- Joins pump, tank and valves to the lines of a 350 bar setting cylinder, inside a dry housing.
- Carries twelve M16 x 1.5 cartridges on one face: eight with two ports, four with three. Ports lie 17, 31 and 45 mm below that face; sealing lands are 13 and 11.5 mm across.
- Also on that face: five transducers, a filter and a tank hose, all M10 x 1.
- The other face bolts to a cap with four M10 threads at (±58, −66) and (±22, 72), from the axis.
- Cap passages: set (44, 48), unset (−44, 48), annulus (−44, −48), line (44, −48), vent (0, −66), back side (30, −66), which lets pipeline fluid in, line bleed (66, −30).
- An overflow bladder, M10 x 1, stands in the cap's hollow at (0, 5); a sensor lead passes at (66, 5).
- Room: 240 mm bore, with four 14 mm rods on the axes at 103 mm radius.
- Six a year.

With this many valves on one circuit, separate pipes would add dozens of joints that can leak. One drilled block replaces them. I mill it from 316, because pipeline fluid always stands in the annulus, vent and back side passages, and enters the pilot drillings and, through the check valve, the unset line during a back-up release.

The outline is a 170 mm square with its corners cut to a 212 mm circle. It passes inside the rods at 96 mm and slides through the bore.

The cartridges' ports fix three levels, so every cross drilling runs at 17, 31 or 45 mm. They are 7 mm wide, which leaves 7 mm between levels. There are 23, each closed by an M8 x 1 plug. The deepest cavity ends at 49.5 mm; a thickness of 56 mm leaves a 6.5 mm floor.

Each sealing land starts with a 30 degree lead-in below the gallery above it, so no O-ring is dragged over a hole's edge.

Even if all seven face seals, 12 mm across, saw 350 bar, they would push with 28 kN. That is 7 kN for each M10 screw on average, but the seals lie off the screws' centre, and the screw at (58, −66) takes 12 kN. In class 10.9 it clamps with over 30 kN, so the joint stays shut.

CAD program (build123d, mm):

```python
"""Manifold. Z = 0 is the face that carries the cartridges, and Z runs into the block, toward the cap.

Seen from the cap, X points right and Y up.
"""

from collections import namedtuple
from math import radians, tan
from build123d import *

UP, DOWN = (0, 0, 1), (0, 0, -1)
STANDING, HANGING = (Align.CENTER, Align.CENTER, Align.MIN), (Align.CENTER, Align.CENTER, Align.MAX)
COARSE = {3: 0.5, 4: 0.7, 5: 0.8, 6: 1, 8: 1.25, 10: 1.5, 12: 1.75, 16: 2, 24: 3}
CLEARANCE = {3: 3.4, 5: 5.5, 6: 6.6, 8: 9, 10: 11, 12: 13.5, 16: 17.5}
COUNTERBORE = {5: (10, 5.5), 6: (11, 6.5), 8: (15, 8.5), 10: (17, 10.5), 12: (20, 13), 16: (26, 17)}
Holes = namedtuple("Holes", "what points ways d depth pitch seat through")


def level(spots, z):
    return [(p[0], p[1], z) for p in spots]


def drilled(what, points, way, d, depth, seat=None, through=False, pitch=0):
    """Holes that enter at points. way: one direction, or one for each; seat: a counterbore's (d, depth)."""
    return Holes(what, points, way if isinstance(way, list) else [way] * len(points), d, depth, pitch, seat, through)


def tapped(what, points, way, m, depth, pitch=0, through=False):
    return drilled(what, points, way, m, depth, None, through, pitch or COARSE[m])


def screw_holes(what, points, way, m, depth, sunk=True):
    return drilled(what, points, way, CLEARANCE[m], depth, COUNTERBORE[m] if sunk else None, True)


def core_d(h):
    return round(h.d - h.pitch + 0.001, 1) if h.d != 12 else 10.2


def core_depth(h):
    return h.depth + 3 * h.pitch


def cut_holes(*patterns):
    for h in patterns:
        steps = [(h.d, h.depth)]
        if h.seat:
            steps.append(h.seat)
        if h.pitch and not h.through:
            steps.append((core_d(h), core_depth(h)))
        with Locations(*[Plane(p, z_dir=w).location for p, w in zip(h.points, h.ways)]):
            for d, depth in steps:
                Cylinder(d / 2, depth, align=STANDING, mode=Mode.SUBTRACT)


def seats(h, lift=0):
    """Where the heads of what goes into these holes bear, with Z pointing out."""
    sunk = (h.seat[1] if h.seat else 0) - lift
    return [Plane(Vector(p) + Vector(w) * sunk, z_dir=-Vector(w)).location for p, w in zip(h.points, h.ways)]


PORT_M = 10
PORT_PITCH = 1
PORT_BORE = 6
UPPER, MIDDLE, LOWER, GALLERY_D = 17, 31, 45, 7
MOUTH_BORE = 14.5
LAND_BORES = (13, 11.5)
LEAD_IN_ANGLE = 30
CAVITY_STEPS = [z + GALLERY_D / 2 + 1 for z in (UPPER, MIDDLE, LOWER)]
Cavities = namedtuple("Cavities", "threads mouths lands")


def cavities(two_way, three_way, z):
    points = level([*two_way, *three_way], z)
    return Cavities(tapped("cartridge cavities", points, UP, 16, 12, 1.5), drilled("cartridge cavities", points, UP, MOUTH_BORE, CAVITY_STEPS[0]),
                    [drilled("first sealing lands", points, UP, LAND_BORES[0], CAVITY_STEPS[1]), drilled("second sealing lands", level(three_way, z), UP, LAND_BORES[1], CAVITY_STEPS[2])])


def cut_lead_ins(h, above, depth=0):
    """The cone from the diameter above into each of these holes."""
    with Locations(*seats(h, -depth)):
        Cone(h.d / 2, above / 2, (above - h.d) / 2 / tan(radians(LEAD_IN_ANGLE)), align=HANGING, mode=Mode.SUBTRACT)


def cut_cavities(c):
    cut_holes(c.threads, c.mouths, *c.lands)
    for land, above, depth in zip(c.lands, (MOUTH_BORE, *LAND_BORES), CAVITY_STEPS):
        cut_lead_ins(land, above, depth)


def gallery_plugs(*galleries):
    return tapped("gallery plugs", [p for g in galleries for p in g.points], [w for g in galleries for w in g.ways], 8, 10, 1)


MANIFOLD_W, MANIFOLD_D, MANIFOLD_T = 170, 212, 56
LINE_X, VALVE_Y, RELEASE_Y, BACK_UP_Y, TRIP_Y, BACK_X, OUTLET_Y = 44, 48, 19, -9, -30, 30, -66
HOSE_SPOTS = [(LINE_X, VALVE_Y), (-LINE_X, VALVE_Y), (-LINE_X, -VALVE_Y), (LINE_X, -VALVE_Y)]  # set, unset, annulus, line
VENT_SPOT, BACK_SPOT = (0, OUTLET_Y), (BACK_X, OUTLET_Y)  # both open to the pipe behind the plug, the second through a strainer
RELEASE_SPOT, BACK_UP_SPOT = (-BACK_X, RELEASE_Y), (BACK_X, BACK_UP_Y)
VALVE_SPOTS = [*HOSE_SPOTS[:2], VENT_SPOT, BACK_UP_SPOT, RELEASE_SPOT]  # solenoids: set, unset, annulus vent, back-up, release
RELIEF_SPOT, CHECK_SPOT, TRIP_SPOT, UNSET_RELIEF_SPOT = (0, VALVE_Y), (-LINE_X, BACK_UP_Y), (66, TRIP_Y), (-62, RELEASE_Y)
HOLDING_SPOTS = [(0, BACK_UP_Y), (0, RELEASE_Y)]  # set line, unset line
DRAIN_SPOT = (-LINE_X / 2, BACK_UP_Y)  # on the pilot of the set holding valve
BETWEEN_Y = (RELEASE_Y + BACK_UP_Y) / 2
GAUGE_SPOTS = [(LINE_X, RELEASE_Y), (-68, 58), *HOSE_SPOTS[2:], BACK_SPOT]  # set, unset, annulus, line, back side
FILTER_SPOT, TANK_SPOT, SENSOR_LEAD_SPOT = (72, VALVE_Y), (0, 72), (66, BETWEEN_Y)
MANIFOLD_SPOTS = [(-58, -66), (58, -66), (-22, 72), (22, 72)]
CAP_WAY_SPOTS = [*HOSE_SPOTS, VENT_SPOT, BACK_SPOT, TRIP_SPOT]  # the last is the far end of the line leg, where it is bled
CAVITIES = cavities([*VALVE_SPOTS, RELIEF_SPOT, CHECK_SPOT, DRAIN_SPOT], [TRIP_SPOT, *HOLDING_SPOTS, UNSET_RELIEF_SPOT], 0)
MANIFOLD_PORTS = tapped("ports", level([*GAUGE_SPOTS, FILTER_SPOT, TANK_SPOT], 0), UP, PORT_M, 9, PORT_PITCH)
OVERFLOW_PORT = tapped("port of the overflow bladder", [(0, BETWEEN_Y, MANIFOLD_T)], DOWN, PORT_M, 10, PORT_PITCH)
OVERFLOW_WAY = drilled("overflow passage", OVERFLOW_PORT.points, DOWN, 5, MANIFOLD_T - MIDDLE)
MANIFOLD_DROPS = [
    drilled("outlets to the cap", level(CAP_WAY_SPOTS, 0), UP, PORT_BORE, MANIFOLD_T, through=True),
    drilled("passages to the lower galleries", level([*GAUGE_SPOTS[:2], CHECK_SPOT], 0), UP, 5, LOWER),
    drilled("pressure inlet", level([FILTER_SPOT], 0), UP, 5, UPPER),
    drilled("tank outlet", level([TANK_SPOT], 0), UP, 5, MIDDLE),
    drilled("way for the sensor lead", level([SENSOR_LEAD_SPOT], 0), UP, 8, MANIFOLD_T, through=True),
    drilled("air way to the hollow of the cap", [(LINE_X / 2, BETWEEN_Y, 0)], UP, 5, MANIFOLD_T, through=True),
]


def gallery(what, way, end):
    """A cross drilling that runs along way from the manifold's side to just past end."""
    depth = MANIFOLD_W / 2 + Vector(end).dot(Vector(way))
    return drilled(what, [tuple(Vector(end) - Vector(way) * depth)], way, GALLERY_D, depth + GALLERY_D / 2)


EAST, WEST, NORTH, SOUTH = (1, 0, 0), (-1, 0, 0), (0, 1, 0), (0, -1, 0)
GALLERIES = [
    gallery("pump to set valve and relief", WEST, (*RELIEF_SPOT, UPPER)),
    gallery("relief to unset valve", EAST, (*RELIEF_SPOT, UPPER)),
    gallery("relief and both holding valves to tank", SOUTH, (*HOLDING_SPOTS[0], MIDDLE)),
    gallery("unset relief and release valve to tank", EAST, (*HOLDING_SPOTS[1], MIDDLE)),
    gallery("set line", SOUTH, (LINE_X, BACK_UP_Y, LOWER)),
    gallery("set line to its holding valve", WEST, (*HOLDING_SPOTS[0], LOWER)),
    gallery("set line pilots the unset holding valve", WEST, (*HOLDING_SPOTS[1], UPPER)),
    gallery("that pilot to the release valve", EAST, (*HOLDING_SPOTS[1], UPPER)),
    gallery("unset line", SOUTH, (*CHECK_SPOT, LOWER)),
    gallery("unset line to its relief and its holding valve", EAST, (*HOLDING_SPOTS[1], LOWER)),
    gallery("unset line to its gauge", EAST, (-LINE_X, GAUGE_SPOTS[1][1], LOWER)),
    gallery("annulus", EAST, (0, -VALVE_Y, UPPER)),
    gallery("annulus to the vent valve", NORTH, (0, -VALVE_Y, UPPER)),
    gallery("back side to the back-up valve", NORTH, (*BACK_UP_SPOT, MIDDLE)),
    gallery("back side to the trip valve", WEST, (BACK_X, TRIP_Y, MIDDLE)),
    gallery("line leg", NORTH, (LINE_X, TRIP_Y, LOWER)),
    gallery("line leg to the nose of the trip valve", WEST, (LINE_X, TRIP_Y, LOWER)),
    gallery("outlet of the trip valve", WEST, (BACK_X / 2, TRIP_Y, UPPER)),
    gallery("that outlet to the back-up valve's", NORTH, (BACK_X / 2, BACK_UP_Y, UPPER)),
    gallery("trip valve and back-up valve pilot the set holding valve", WEST, (*HOLDING_SPOTS[0], UPPER)),
    gallery("that pilot to the check", EAST, (*HOLDING_SPOTS[0], UPPER)),
    gallery("outlet of that pilot's drain valve", NORTH, (DRAIN_SPOT[0], BETWEEN_Y, MIDDLE)),
    gallery("that outlet to tank", EAST, (0, BETWEEN_Y, MIDDLE)),
]
GALLERY_PLUGS = gallery_plugs(*GALLERIES)
MANIFOLD_SCREWS = screw_holes("manifold screws", level(MANIFOLD_SPOTS, 0), UP, 10, MANIFOLD_T, sunk=False)

with BuildPart() as manifold:
    with BuildSketch():
        Rectangle(MANIFOLD_W, MANIFOLD_W)
        Circle(MANIFOLD_D / 2, mode=Mode.INTERSECT)
    extrude(amount=MANIFOLD_T)
    cut_cavities(CAVITIES)
    cut_holes(MANIFOLD_PORTS, OVERFLOW_PORT, OVERFLOW_WAY, *MANIFOLD_DROPS, *GALLERIES, GALLERY_PLUGS, MANIFOLD_SCREWS)

result = manifold.part
```
